We need insulation between the copper and the steel in a 230 V motor's stator slots. There are 18 slots in a motor, which makes 54,000 pieces a year.

Radii are from the motor's axis. The stack is 60 mm long. A slot runs from radius 14.4 mm, where it is 2.74 mm wide, to a floor at 21.5 mm. Its sides are parallel to the neighbouring 2.3 mm teeth, and the floor is a full round of 2.2 mm radius. The opening toward the rotor gets a separate closing strip, which slides inside your part and laps it out to radius 17.9 mm.

Bare paths from copper to steel must be at least 2.5 mm, also at the stack's ends. Each slot holds 29 wires of 0.63 mm, pulled in by machine. The winding may reach 130 °C.

The slot has one constant section, so a flat strip folded into a U lines its floor and both sides without a joint. I use polyester film faced with aramid paper. It is cut to length and folded hot, so it keeps its shape while the wires are drawn in.

The strip is 0.2 mm thick. Its developed width is about 16.5 mm, so it takes some 3.3 mm² of a slot of about 25 mm². The wires need 29 × 0.312 = 9 mm² of copper, and the rest allows for the gaps between them.

The liner is 66 mm long and stands 3 mm out at each end, which covers the 2.5 mm path round the stack's edge. The legs run the slot's full depth, up to radius 14.4 mm, so the closing strip has 3.5 mm of leg to lap.

The part in CadQuery (millimetres):

```python
"""Slot liner."""

import math
import cadquery as cq

SHEETS = 120
SHEET_T = 0.5
STACK_L = SHEETS * SHEET_T
SLOTS = 18
TOOTH_W = 2.3
SLOT_TOP = 14.4
SLOT_FLOOR = 21.5
SLOT_PITCH = 360 / SLOTS
SLOT_SPREAD = math.sin(math.radians(SLOT_PITCH / 2))
SLOT_R = (SLOT_FLOOR * SLOT_SPREAD - TOOTH_W / 2) / (1 + SLOT_SPREAD)
LINER_T, CUFF = 0.2, 3


def lean(height, draft):
    return height * math.tan(math.radians(draft))


def slot_side(x, inset=0):
    """Half the width of a slot between parallel teeth."""
    return lean(x, SLOT_PITCH / 2) - (TOOTH_W / 2 + inset) / math.cos(math.radians(SLOT_PITCH / 2))


def floor_start(inset=0):
    """Where the slot's side runs into its round floor."""
    x = SLOT_FLOOR - SLOT_R - (SLOT_R - inset) * SLOT_SPREAD
    return x, slot_side(x, inset)


outer_x, outer_y = floor_start()
inner_x, inner_y = floor_start(LINER_T)

liner = (
    cq.Workplane("XY")
    .moveTo(SLOT_TOP, -slot_side(SLOT_TOP))
    .lineTo(outer_x, -outer_y)
    .threePointArc((SLOT_FLOOR, 0), (outer_x, outer_y))
    .lineTo(SLOT_TOP, slot_side(SLOT_TOP))
    .lineTo(SLOT_TOP, slot_side(SLOT_TOP, LINER_T))
    .lineTo(inner_x, inner_y)
    .threePointArc((SLOT_FLOOR - LINER_T, 0), (inner_x, -inner_y))
    .lineTo(SLOT_TOP, -slot_side(SLOT_TOP, LINER_T))
    .close()
    .extrude(STACK_L + 2 * CUFF)
)

result = liner
```
